This is the anchor point between a lifting column and a thin-walled frame. Four are used per machine, so 320 a year.

Each sits in a 14 mm hole that runs straight through a 25 mm square stainless tube with 1.5 mm walls, and becomes part of the welded frame. Take the tube's outer face as datum. The column's bracket must stand 6 mm off that face. The bracket has a round seat, 12 mm across and 4.5 mm deep, to find its place, and an M8 screw whose end reaches 9 mm beyond the bracket's contact face towards the tube.

One bush sees about 80 N of pull and 75 N downwards. All four contact faces have to end up in one plane, although welding will pull the frame about. The place is damp, with some acid splash.

A 1.5 mm wall can't hold an M8 thread, and a screw tightened across a hollow tube would squeeze it. So the bush fills the tube: a 13.9 mm body, 25 mm long, reaches the far wall and can be welded at both.

Outside the tube an 18 mm shoulder stands 6 mm proud and carries the bracket. A pilot of 11.9 mm, 4 mm long, enters the 12 mm seat with 0.1 mm of play and takes the downward load off the screw.

Shoulder and pilot are turned with some stock left on, then milled on the welded frame, which puts all four in one plane whatever the welds have done. The M8 thread is 18 mm deep from the pilot's end; the screw uses 13 mm of it.

I choose 304 bar rather than free-cutting 303, whose sulphur makes welds crack.

The part in build123d (millimetres):

```python
"""Column bush."""

from typing import NamedTuple
from build123d import *

DOWN = (0, 0, -1)
CORE = {3: 2.5, 4: 3.3, 5: 4.2, 6: 5, 8: 6.8}  # tap drills
TUBE = 25
MOUNT_HOLE = 14
MOUNT_RIM_D = 18
MOUNT_RIM_T = 6
MOUNT_PILOT_D = 12
MOUNT_PILOT_L = 4
MOUNT_PLAY = 0.1


class Bore(NamedTuple):
    """A drilled hole: its mouth, its direction, the drill and the depth at full diameter, and what follows the drill."""
    at: tuple
    along: tuple
    d: float
    depth: float
    through: bool = True
    tap: float = 0
    tap_depth: float = 0
    pitch: float = 0
    sink: float = 0
    ream: float = 0
    flat: bool = False


def section(outside, inside=()):
    """Half section of a turned piece from (diameter, z) points, both lists rising; a third number is the radius of the arc that reaches the point."""
    points = [*outside, *(inside or [(0, outside[0][1]), (0, outside[-1][1])])[::-1]]
    with BuildSketch(Plane.XZ) as sketch:
        with BuildLine():
            for a, b in zip(points, points[1:] + points[:1]):
                ends = (a[0] / 2, a[1]), (b[0] / 2, b[1])
                if len(b) > 2:
                    RadiusArc(*ends, -b[2])
                elif ends[0] != ends[1]:
                    Line(*ends)
        make_face()
    return sketch.sketch


def stepped(start, steps, edge=0.5, inside=False):
    """Points of a stepped shaft or bore from (diameter, z of its end) pairs, with a chamfer on each corner that stands out."""
    way, points = -1 if inside else 1, []
    for k, (d, end) in enumerate(steps):
        rises = [way * (d - steps[n][0]) / 2 if 0 <= n < len(steps) else 9 for n in (k - 1, k + 1)]
        a, b = (edge if rise > 1.2 else 0 for rise in rises)
        points += [(d - 2 * way * a, start)] * bool(a) + [(d, start + a), (d, end - b)] + [(d - 2 * way * b, end)] * bool(b)
        start = end
    return points


def holes(bores):
    """The room that drills, taps, reamers and countersinks leave."""
    rooms = []
    for b in bores:
        wide, end = b.tap or b.ream or b.d, b.depth + 0.5 * b.through
        step = end if b.through else b.tap_depth or (end - 1 if b.ream else end)
        wall = [(b.sink, -0.5), (b.sink, 0), (wide, (b.sink - wide) / 2)] if b.sink else [(wide, -0.5)]
        wall += [(wide, step)] + ([(b.d, step), (b.d, end)] if step < end else [])
        tip = end if b.through or b.flat else end + 0.3 * b.d
        outline = Wire.make_polygon([(0, 0, -0.5), *((d / 2, 0, z) for d, z in wall), (0, 0, tip)])
        rooms.append(facing(b.at, b.along) * Solid.revolve(Face(outline), 360, Axis.Z))
    return rooms


def facing(at, way):
    return Plane(tuple(at), z_dir=tuple(way)).location


MOUNT_TOP = MOUNT_RIM_T + MOUNT_PILOT_L
MOUNT_OUT = stepped(-TUBE, [(MOUNT_HOLE - MOUNT_PLAY, 0), (MOUNT_RIM_D, MOUNT_RIM_T), (MOUNT_PILOT_D - MOUNT_PLAY, MOUNT_TOP)])
MOUNT_BORE = Bore((0, 0, MOUNT_TOP), DOWN, CORE[8], TUBE + MOUNT_TOP, False, 8, 18)
outside = MOUNT_OUT
inside = ()
bores = [MOUNT_BORE]

with BuildPart() as part:
    revolve(section(outside, inside), Axis.Z)
    if bores:
        add(holes(bores), mode=Mode.SUBTRACT)

result = part.part
```
